A breaker's short-circuit coil needs an iron path round its outside, from the fixed core back to the moving armature. Datum: coil axis, with x = 0 at the core's shoulder.

Requirements:
- The core's 3.26 mm neck points to −x, is 1.6 mm long and is to be peened over behind this part.
- Coil: 10.4 mm outside diameter, from x 0 to 15.2. Its end at x 0 has the same potential as this part; keep 2 mm from the far end.
- Armature: 3.9 mm diameter, sliding on the axis in a plastic tube of 5.86 mm outside diameter. The tube is pressed in from the far side and its flange seats at x 18.4.
- The two seats must be in line.
- Room across the axis: 15 mm.
- 60,000 a year.

Iron has to surround the coil on one side and hold core and tube on a common axis. A U bent from 1.2 mm DC01 strip does it, stamped in a progressive die and zinc plated.

The strip is 10 mm wide: 12 mm² of iron, matching the armature's 11.9 mm², so the web carries the armature's flux at the same density.

The legs stand 18.4 mm apart between centres. The near one seats the core's shoulder and leaves 0.4 mm of neck to peen. The far one has its outer face at x 18.4 for the flange and its inner face at 17.2, 2 mm from the coil's end. The web passes 1.4 mm outside the coil.

The holes are 3.3 mm for the neck and 5.8 mm for the tube, which gives 0.06 mm of press. Both are drilled in line after bending, because holes pierced in the flat would carry the bend's error into the armature's slide.

The part in FreeCAD (millimetres):

```python
"""Yoke. The brief's datum, the core's shoulder on the coil axis, lies here at x 4.6, y 0, z 36.5."""

import FreeCAD as App
import Part
from FreeCAD import Vector

STRIP, STRIP_BEND = 1.2, 1.5
COIL_Z = 36.5
YOKE_X = (4, 22.4)
TUBE_D = 5.8
NECK_D = 3.3
YOKE_PATH = [(YOKE_X[0], 32), (YOKE_X[0], 43.7), (YOKE_X[1], 43.7), (YOKE_X[1], 32)]  # 2 clear of the coil's far end


def arch(path, wide, grow, radius):
    """A block under the path, grown to the sides and the top, with its two top corners rounded."""
    (x0, bottom), (x1, top) = path[0], path[2]
    x0, x1, top = x0 - grow, x1 + grow, top + grow
    block = Part.makeBox(x1 - x0, wide, top - bottom, Vector(x0, -wide / 2, bottom))
    corners = [e for e in block.Edges if e.CenterOfMass.z > top - 0.01 and e.BoundBox.YLength > wide / 2]
    return block.makeFillet(radius, corners)


def strip(path, wide, thick=STRIP, bend=STRIP_BEND):
    """A strip that is bent along its middle line."""
    return arch(path, wide, thick / 2, bend + thick).cut(arch(path, wide, -thick / 2, bend))


yoke = strip(YOKE_PATH, 10)
for x, d in zip(YOKE_X, (NECK_D, TUBE_D)):
    yoke = yoke.cut(Part.makeCylinder(d / 2, 2, Vector(x - 1, 0, COIL_Z), Vector(1, 0, 0)))

result = yoke
Part.show(result)
```
